- A short building piece used six times in a toy train: four close the ends of the wagons, two carry the engine's front axles.
- On a wagon, the two side walls stand 28 mm apart, and each pushes one end peg through the beam's face. A drawbar or tail plate adds two pegs, 14 mm apart, between them.
- On the engine, the beam reaches forward from a gear case that has a 4.0 mm socket in its nose. A shaft with 3.75 mm rounded corners turns in the beam, 26 mm ahead of that nose. It has no other bearing, and its wheel stands beside the beam, 14 mm from middle to middle.
- A splice under the beam takes two pegs, 12 and 26 mm from the nose.
- Set standard: 7 mm grid, 4.0 mm sockets, 6.5 mm thickness, edges 5 mm from the last socket, pegs 3.1 mm long.
- Up to 30 N on the shaft if a child leans on the engine right above it.
- 300,000 a year.

Both jobs fit one row of five sockets, 38 × 10 × 6.5 mm. The outer sockets, 28 mm apart, take the walls' pegs, and those between take the drawbar. On the engine, the fourth socket from the nose lies at 5 + 3 × 7 = 26 mm and becomes the axle bearing. A 3.75 mm shaft in a 4.0 mm bore has 0.25 mm of play and runs dry.

Each end has one peg, and the rear one joins the gear case. The lower edge has two pegs, 12 and 26 mm from the end, for the splice. The upper edge has three. With 30 N at the shaft, the joint sees 30 × 26 = 780 N mm, too much for one end peg, so the beam relies on the splice. The wheel stands 14 mm to the side, so the same load also twists the beam by 30 × 14 = 420 N mm. One peg in a round socket can't hold that, so it falls to the splice too. Whether the joint then stays shut is to be tested, with the 30 N on the wheel.

ABS, injection-moulded. The pegs lie on the middle plane, where the mould opens, so 300,000 pieces a year come from a tool without slides.

CAD program (build123d, mm):

```python
"""Beam. Origin in its middle, upper edge toward +y; on the engine, the gear case's nose lies at x = 19."""

import functools
import math
from build123d import *

PITCH = 7
THICK = 6.5  # of a plate
EDGE = 5  # from the last socket to the plate's edge
RIM = 1.1
WEB = 1.5
CORNER_R = 0.8
DRAFT = 1
LEAD_IN = 0.3
SINK = 0.3  # how far a peg is rooted in its wall
GRIP = 0.03  # interference of pegs and kit shafts, on blunt ridges, for a child's hand; the moulds are tuned to gauges: sockets +0.01, pegs and shafts -0.01
SOCKET_D, RING_D = 4, 6.1
LARGE_D, LARGE_RING_D = 5.6, 8.3
PEG_D, PEG_FLATS, PEG_FACE, PEG_L = SOCKET_D + GRIP, 3.6, 1.6, 3.1
PEG_POCKET = (2, 1.4, 1.1)  # length, width, depth
ROW_RIB, ROW_RIB_SUNK = 0.8, 0.6  # ties the rings of a row to each other and to the rim
ODD, EVEN = 0, 1  # pegs stand beside the 1st, 3rd, ... socket of an edge, or beside the 2nd, 4th, ...
SHORT_N = 5


def half(count):
    """From the middle of a plate with so many sockets to its edge."""
    return (count - 1) / 2 * PITCH + EDGE


def row(count):
    return [(k - (count - 1) / 2) * PITCH for k in range(count)]


def grid(cols, rows):
    return [(x, y) for x in row(cols) for y in row(rows)]


def drafted(sketch, start, *ends, taper=DRAFT):
    """The sketch, at full size on z = start, extruded with draft to each end."""
    with BuildPart() as body:
        for end in ends:
            pull = Plane((0, 0, start), z_dir=(0, 0, end - start))
            with BuildPart(mode=Mode.PRIVATE) as prism:
                extrude(Pos(0, 0, start) * sketch, abs(end - start), dir=pull.z_dir)
                draft(prism.faces().filter_by(Axis.Z, reverse=True), pull, taper)
            add(prism.part)
    return body.part


def drafted_disc(d, start, *ends, taper=DRAFT):
    """Diameter d on z = start, and narrower toward each end."""
    wall = sorted([(start, d / 2), *[(end, d / 2 - abs(end - start) * math.tan(math.radians(taper))) for end in ends]])
    with BuildPart() as disc:
        with BuildSketch(Plane.XZ):
            Polygon((0, wall[0][0]), *[(r, z) for z, r in wall], (0, wall[-1][0]), align=None)
        revolve(axis=Axis.Z)
    return disc.part


@functools.cache
def kit_peg(pocket=False):
    """A peg along +x: four flats, and on each corner a blunt ridge that grips the socket."""
    quarter = [Vector(PEG_FLATS / 2, -PEG_FACE / 2), Vector(PEG_FLATS / 2, PEG_FACE / 2), Vector(PEG_D / 2, 0).rotate(Axis.Z, 45)]
    with BuildPart() as peg:
        with BuildSketch(Plane.YZ.offset(-SINK)):
            Polygon(*[corner.rotate(Axis.Z, 90 * k) for k in range(4) for corner in quarter], align=None)
        extrude(amount=PEG_L + SINK)
        with BuildSketch(Plane.XY):
            Polygon((-SINK, 0), (PEG_L, 0), (PEG_L, PEG_FLATS / 2 - 0.1), (PEG_L - 1, PEG_FLATS / 2 + 0.9), (-SINK, PEG_FLATS / 2 + 0.9), align=None)
        revolve(axis=Axis.X, mode=Mode.INTERSECT)  # lead-in
        if pocket:
            length, width, depth = PEG_POCKET
            with Locations(*[(length / 2 + 0.1, 0, side * PEG_FLATS / 2) for side in (-1, 1)]):
                Box(length, width, 2 * depth, mode=Mode.SUBTRACT)
    return peg.part


@functools.cache
def bore(d, height):
    """A through socket about z = 0, with a lead-in at both mouths."""
    r, top, lead = d / 2, height / 2, LEAD_IN / 2
    with BuildPart() as hole:
        with BuildSketch(Plane.XZ):
            Polygon((0, -top), (r + lead, -top), (r, 2 * lead - top), (r, top - 2 * lead), (r + lead, top), (0, top), align=None)
        revolve(axis=Axis.Z)
    return hole.part


def socket_plate(corners, sockets, large, pegs, ribbed=False):
    """Rim, middle web and ringed through sockets. pegs: (x, y, the way it points in degrees). ribbed: with a rib along each row, and cored pegs."""
    small = [at for at in sockets if at not in large]
    with BuildSketch() as outline:
        Polygon(*corners, align=None)
        fillet(outline.vertices(), CORNER_R)
    with BuildSketch() as tray:
        Polygon(*corners, align=None)
        offset(amount=-RIM, kind=Kind.INTERSECTION)
    with BuildPart() as plate:
        add(drafted(outline.sketch, 0, -THICK / 2, THICK / 2))
        for side in (-1, 1):
            add(drafted(tray.sketch, side * THICK / 2, side * WEB / 2), mode=Mode.SUBTRACT)
        for places, ring_d in ((small, RING_D), (large, LARGE_RING_D)):
            if places:
                with Locations(*places):
                    add(drafted_disc(ring_d, 0, -THICK / 2, THICK / 2, taper=DRAFT / 2))
        if ribbed:
            with Locations(*[(0, y) for y in sorted({y for _, y in sockets})]):
                Box(outline.sketch.bounding_box().size.X - RIM, ROW_RIB, THICK - 2 * ROW_RIB_SUNK)
        with Locations(*[Location((x, y, 0), way) for x, y, way in pegs]):
            add(kit_peg(ribbed))
        for places, bore_d in ((small, SOCKET_D), (large, LARGE_D)):
            if places:
                with Locations(*places):
                    add(bore(bore_d, THICK), mode=Mode.SUBTRACT)
    return plate.part


cols = SHORT_N
rows = 1
pegs = (ODD, ODD, ODD, EVEN)
large = ()
ribbed = False

x, y = half(cols), half(rows)
edges = [[(x, v, 0) for v in row(rows)], [(u, y, 90) for u in row(cols)], [(-x, v, 180) for v in row(rows)], [(u, -y, 270) for u in row(cols)]]
chosen = [peg for edge, first in zip(edges, pegs) if first is not None for peg in edge[first::2]]

result = socket_plate([(-x, -y), (x, -y), (x, y), (-x, y)], grid(cols, rows), large, chosen, ribbed)
```
